The loose ABS lid over a robot's filling opening needs something under it that keeps it in place and lets it lift straight off by hand. Take the opening's centre and the lid's flat underside as datum. Below the lid come 3 mm of foam and then the 3 mm plastic shell, both with a 102 mm hole. In the middle of the hole stands the tank's screw cap, 66 mm across, with its top 4 mm below the lid. Drops of disinfectant are usual here. One is fitted per robot, 1,000 a year.

To locate the lid, the part has to reach through the foam and into the shell's hole. I make it 5 mm high: 3 mm passes the foam and 2 mm enters the shell. That is enough to stop sideways sliding, and a short lift frees it.

The outside is 100.5 mm, so the lid has 0.75 mm of play all round and drops in without aiming. A ring is needed, since a full disc would land on the cap, whose top is 1 mm above the ring's lower face. The 70 mm bore clears the cap by 2 mm a side.

Routed from 5 mm ABS sheet, it needs no mould, and being the same plastic as the lid it can be joined with solvent cement over a face 15 mm wide. A laser is no choice here: it melts and chars the edge of ABS, and the fumes contain hydrogen cyanide.

The part in FreeCAD (millimetres):

```python
"""Lid ring. Cemented under the filler lid, which it locates in the opening. z = 0 lies on the lid's underside, and z points down."""

import FreeCAD as App
import Part
from FreeCAD import Vector

LID_RING = (100.5, 70, 5)


def rod(d, z0, z1):
    """Round bosses or holes."""
    return Part.makeCylinder(d / 2, z1 - z0, Vector(0, 0, z0))


def make_ring(outside, bore, z0, z1):
    return rod(outside, z0, z1).cut(rod(bore, z0, z1))


result = make_ring(*LID_RING[:2], 0, LID_RING[2])
Part.show(result)
```
